Job: a stub axle and cover for one side of a robot link's lower pivot. The link's hub turns between two fixed ears, with one such part in each. Depths are measured inward from the ear's outer face.

- Ear: 35 mm thick, 135 mm bore, twelve M10 threads on a 186 mm circle; faced land about 217 to 220 mm across.
- The hub's taper roller bearing, 80 mm bore and 29 mm wide, has its outer end at 51 mm. A 1 mm shim behind it sets the preload.
- The hub's shaft seal runs on 100 mm diameter, from 38 to 50 mm deep.
- Grease must reach the space between the two bearings from outside, through a fitting that passing cables cannot catch.
- Radial load about 60 kN at the drive's peak, 85 kN when the arm hits its end stop. Slow swinging, three shifts.
- 600 a year.

The shape steps from a 220 mm flange to an 80 mm journal. From bar, most of the metal would be cut away, so I cast it in ductile iron and turn the fits.

From the outside in there are a 14 mm flange, a 134.9 mm spigot in the ear, a 100 mm seal track and an 80 mm journal. The track's end face holds the shim. Twelve M10 screws sit in 8 mm counterbores.

The bearing's middle lies about 15 mm beyond the journal's root. At 85 kN that is 1.3 kN·m. Even with the hollow inside, the section modulus is about 45 cm³, so the stress is near 30 MPa.

The hollow is a grease chamber, cast in and open toward the space between the bearings. A 5 mm hole feeds it from an M6 nipple. The nipple stands on a small boss in a 24 mm deep recess, so its tip stays about 5 mm below the outer face.

The part in CadQuery (millimetres):

```python
"""Rear pivot cap. z = 0 lies on the ear's outer face and z points outward, so the depths into the ear are negative."""

import math
import cadquery as cq

STOCK = 3
CLEARANCE, COUNTERBORE = 11, 18  # for M10
WIDE_SLIP = 0.1  # off a turned spigot of more than 100; its seat is H7

EAR_GAP = 3
EAR_T = 35
CAP_T = 14

CAP_D, SPIGOT = 220, 135
BEARING = (80, 125, 29)  # bore, outside, width
SEAL = (100, 125, 12)  # the same
PCD = 186
RECESS = 78

RECESS_DEPTH, NIPPLE_BOSS, NIPPLE, STUB_FLOOR, SHIM_T = 24, (30, 8), 6, -24, 1
NIPPLE_TOP = CAP_T - RECESS_DEPTH + NIPPLE_BOSS[1]
EDGE = 1

# Where the back of a cone lies, from the ear's outer face.
cone = -(EAR_T + EAR_GAP + SEAL[2] + 1)
start = cone - BEARING[2]

r_bearing = (BEARING[0] - 0.01) / 2
r_seal = SEAL[0] / 2
r_spigot = (SPIGOT - WIDE_SLIP) / 2
r_cap = CAP_D / 2

# (radius, z); outer corners are chamfered
cap_blank = (
    cq.Workplane("XZ")
    .polyline(
        [
            (0, start),
            (r_bearing - EDGE, start),
            (r_bearing, start + EDGE),
            (r_bearing, cone + SHIM_T),
            (r_seal - EDGE, cone + SHIM_T),
            (r_seal, cone + SHIM_T + EDGE),
            (r_seal, 1 - EAR_T),
            (r_spigot - EDGE, 1 - EAR_T),
            (r_spigot, 1 - EAR_T + EDGE),
            (r_spigot, 0),
            (r_cap - EDGE, 0),
            (r_cap, EDGE),
            (r_cap, CAP_T - EDGE),
            (r_cap - EDGE, CAP_T),
            (0, CAP_T),
        ]
    )
    .close()
    .revolve(360, (0, 0, 0), (0, 1, 0))
)

# The recess, with the nipple's boss standing in it.
recess = (
    cq.Workplane("XY", origin=(0, 0, NIPPLE_TOP))
    .circle(RECESS / 2)
    .extrude(CAP_T - NIPPLE_TOP)
)
washer = (
    cq.Workplane("XY", origin=(0, 0, CAP_T - RECESS_DEPTH))
    .circle(RECESS / 2)
    .circle(NIPPLE_BOSS[0] / 2)
    .extrude(NIPPLE_BOSS[1])
)

# Cast into the stub.
end = start - STOCK - 1
r_chamber = 0.3 * BEARING[0]
r_floor = r_chamber - (STUB_FLOOR - end) * math.tan(math.radians(3))
grease_chamber = (
    cq.Workplane("XZ")
    .polyline([(0, end), (r_chamber, end), (r_floor, STUB_FLOOR), (0, STUB_FLOOR)])
    .close()
    .revolve(360, (0, 0, 0), (0, 1, 0))
    .faces(">Z")
    .edges()
    .fillet(6)
)

result = (
    cap_blank.cut(recess)
    .cut(washer)
    .cut(grease_chamber)
    # cap screws
    .copyWorkplane(cq.Workplane("XY", origin=(0, 0, CAP_T)))
    .polarArray(PCD / 2, 15, 360, 12)
    .cboreHole(CLEARANCE, COUNTERBORE, 8)
    # grease nipple: the thread, and the drilling into the chamber
    .copyWorkplane(cq.Workplane("XY", origin=(0, 0, NIPPLE_TOP)))
    .pushPoints([(0, 0)])
    .cboreHole(5, NIPPLE, 10)
)
```
